A camera's turntable turns on this hollow part. Heights are over the table, and angles start at the arm's side. Two 20 x 32 x 7 bearings carry it from 30.5 to 47.5; their inner rings are 23.8 mm across. A wave washer, 0.7 mm high when fitted, and a DIN 471 ring 20 x 1.2 hold it from below. A fixed keeper reaches 48.5, with screw heads from radius 18.1 outward. The belt pulley seats on the lower end at 26, with M2.5 screws at 90, 220 and 320° and 2.5 mm dowels at 25 and 155°, all at radius 7.5. At 54 lie a 1.5 mm disc and the arm's foot with its 16 mm bore, held at radius 13 by M3 screws at 45, 135, 225 and 315° and a 2.5 mm dowel at 180°. A 10 mm bush for the leads enters from above. It carries 6.6 N m in bending and 0.7 N m of drive; 20,000 a year.

Journal, shoulder and pilot must share one axis, so the part is turned from 6061-T6 bar in two chuckings, then drilled, tapped and reamed in a jig. Aluminium is ample: with 20 mm outside and a 10 mm bore, bending gives 6600/736 mm³ = 9 MPa.

The journal is 19.98 mm, so that the inner rings slide and the wave washer can preload them. The shoulder is 22.4 mm across and touches only the inner ring. Above it the flange starts at 49, 0.5 mm over the keeper. At 33 mm across it stays 1.6 mm inside the keeper's screw heads, and its 5 mm thickness gives the M3 screws their thread. A 15.96 mm pilot rises 3.5 mm, through the disc and 2 mm into the arm's foot.

The pulley's holes sit midway in the 5 mm wall. The thin spot is behind the ring's groove, where 0.75 mm remains outside them; it lies below the bearings, clear of the bending.

The model, in FreeCAD:

```python
"""Pan spindle."""

import math
import FreeCAD as App
import Part
from FreeCAD import Vector

DOWEL_D = 2.5
DOWEL_GRIP = 0.02
SHAFT_PLAY = 0.02
PAN_BEARING = (20, 23.8, 28.6, 32, 7)  # 6804: bore, over the inner ring, inside the outer ring, outside, width
PAN_SEAT, PAN_SPACER = 30.5, 3  # underside of the lower bearing, and the gap between the two
PAN_HUB_TOP = PAN_SEAT + 2 * PAN_BEARING[4] + PAN_SPACER
SPINDLE_END, SPINDLE_BORE, SPINDLE_FLANGE, SPINDLE_PILOT = 26, 10, (33, 49), 16  # flange: diameter and underside
SPINDLE_SCREWS = [(13 * math.cos(a), 13 * math.sin(a)) for a in (math.radians(45 + 90 * k) for k in range(4))]
PAN_PULLEY_SCREWS = [(7.5 * math.cos(a), 7.5 * math.sin(a)) for a in (math.radians(k) for k in (90, 220, 320))]  # uneven, so that the pulley fits at one angle only
PAN_PULLEY_DOWELS = [(7.5 * math.cos(a), 7.5 * math.sin(a)) for a in (math.radians(k) for k in (25, 155))]
SPINDLE_DOWEL = (-13, 0)  # clocks the spindle, and so the pulley, to the arm
WAVE = 0.7  # fitted height of the wave washers
PAN_CIRCLIP = (19, 1.2, 2.6, 4, 3.6)  # DIN 471 20 x 1.2: groove, thickness, back, lug, gap
DISC_Z = 54
DISC_T = 1.5
DISC_TOP = DISC_Z + DISC_T


def turned(profile):
    """A solid of revolution about z from (r, z) points."""
    points = [Vector(r, 0, z) for r, z in profile]
    face = Part.Face(Part.makePolygon(points + points[:1]))
    return face.revolve(Vector(0, 0, 0), Vector(0, 0, 1), 360)


def rod(d, z0, z1, at=(0, 0)):
    return Part.makeCylinder(d / 2, abs(z1 - z0), Vector(at[0], at[1], min(z0, z1)))


def shaft_profile(end, bore, d, groove, clip, shoulder, lead=0.4):
    """A hollow shaft from its free end to its shoulder, with the circlip's groove from clip[0] to clip[1]."""
    way = math.copysign(1, shoulder - end)
    return [(bore / 2 + 0.4, end), (d / 2 - lead, end), (d / 2, end + lead * way), (d / 2, clip[0]), (groove / 2, clip[0]), (groove / 2, clip[1]), (d / 2, clip[1]), (d / 2, shoulder)]


PAN_GROOVE = (PAN_SEAT - WAVE - PAN_CIRCLIP[1], PAN_SEAT - WAVE + 0.1)
SPINDLE_TOP, SPINDLE_SHOULDER = DISC_TOP + 2, 22.4
SPINDLE_PROFILE = shaft_profile(SPINDLE_END, SPINDLE_BORE, PAN_BEARING[0] - SHAFT_PLAY, PAN_CIRCLIP[0], PAN_GROOVE, PAN_HUB_TOP) + [
    (SPINDLE_SHOULDER / 2, PAN_HUB_TOP), (SPINDLE_SHOULDER / 2, SPINDLE_FLANGE[1]), (SPINDLE_FLANGE[0] / 2, SPINDLE_FLANGE[1]), (SPINDLE_FLANGE[0] / 2, DISC_Z),
    (SPINDLE_PILOT / 2 - 0.02, DISC_Z), (SPINDLE_PILOT / 2 - 0.02, SPINDLE_TOP - 0.4), (SPINDLE_PILOT / 2 - 0.42, SPINDLE_TOP), (SPINDLE_BORE / 2 + 0.4, SPINDLE_TOP),
    (SPINDLE_BORE / 2, SPINDLE_TOP - 0.4), (SPINDLE_BORE / 2, SPINDLE_END + 0.4)]
PAN_PULLEY_HOLE, DOWEL_HOLE = 9, 7.2

spindle = turned(SPINDLE_PROFILE)
holes = [rod(3, SPINDLE_FLANGE[1], DISC_Z, at) for at in SPINDLE_SCREWS]
holes += [rod(2.5, SPINDLE_END, SPINDLE_END + PAN_PULLEY_HOLE, at) for at in PAN_PULLEY_SCREWS]
holes += [rod(DOWEL_D - DOWEL_GRIP, SPINDLE_END, SPINDLE_END + DOWEL_HOLE, at) for at in PAN_PULLEY_DOWELS]
holes.append(rod(DOWEL_D - DOWEL_GRIP, SPINDLE_FLANGE[1], DISC_Z, SPINDLE_DOWEL))

result = spindle.cut(holes)
Part.show(result)
```
